The air in a pool robot's sealed housing would lift it off the floor. Four equal pieces, stacked, hold it down. Datum: top of the housing's floor ribs, at its centre.

- The ribs run across the housing, 21 mm apart, from x = −42 to 42.
- Four round posts at (±36, ±40), 7.4 mm thick at the foot, end at z = 9.7.
- Free space: x from −50 to 49, y ±46.
- Clamping feet, 11.2 mm across, come down round the posts at z = 10, so the stack must be 10 mm high.
- At least 140 g each.
- Dry air, with perhaps some damp from assembly.
- Dropped in by hand, any way up.
- 120,000 a year.

Weight in little room for little money means steel. Four to a stack of 10 mm makes each a plate 2.5 mm thick, which can be blanked from strip in one stroke; that suits 120,000 a year.

The plate is 92 × 90 mm with 3 mm corners. Four slots 7.8 mm wide, open at the edges, pass the posts with 0.2 mm to spare on each side. They also leave metal round each post for the clamping feet to press on. After the slots about 8,020 mm² remain: × 2.5 mm × 7.85 g/cm³ = 157 g, or 0.63 kg for the stack.

The plate is symmetrical both ways, so it cannot be put in wrongly. Mild steel DC01 is enough, as it carries nothing. Tumbling takes off the burr, and zinc keeps damp from rusting it.

The model, in FreeCAD:

```python
"""Ballast plate."""

import math
import FreeCAD as App
import Part
from FreeCAD import Vector

BALLAST_L = 92
BALLAST_W = 90
BALLAST_T = 2.5
LEGS = [(sx * 36, sy * 40) for sx in (-1, 1) for sy in (-1, 1)]
BALLAST_R, BALLAST_SLOT = 3, 7.8

plate = Part.makeBox(BALLAST_L, BALLAST_W, BALLAST_T,
                     Vector(-BALLAST_L / 2, -BALLAST_W / 2, 0))
corners = [e for e in plate.Edges if e.BoundBox.ZLength > BALLAST_T / 2]
plate = plate.makeFillet(BALLAST_R, corners)

# Slots round the legs, open at the plate's long edges
r = BALLAST_SLOT / 2
slots = []
for x, y in LEGS:
    y_out = y + math.copysign(10, y)
    a, b = Vector(x - r, y, 0), Vector(x + r, y, 0)
    c, d = Vector(x + r, y_out, 0), Vector(x - r, y_out, 0)
    wire = Part.Wire([
        Part.Arc(a, Vector(x, y - math.copysign(r, y), 0), b).toShape(),
        Part.LineSegment(b, c).toShape(),
        Part.LineSegment(c, d).toShape(),
        Part.LineSegment(d, a).toShape(),
    ])
    slots.append(Part.Face(wire).extrude(Vector(0, 0, BALLAST_T)))

result = plate.cut(slots).removeSplitter()
Part.show(result)
```
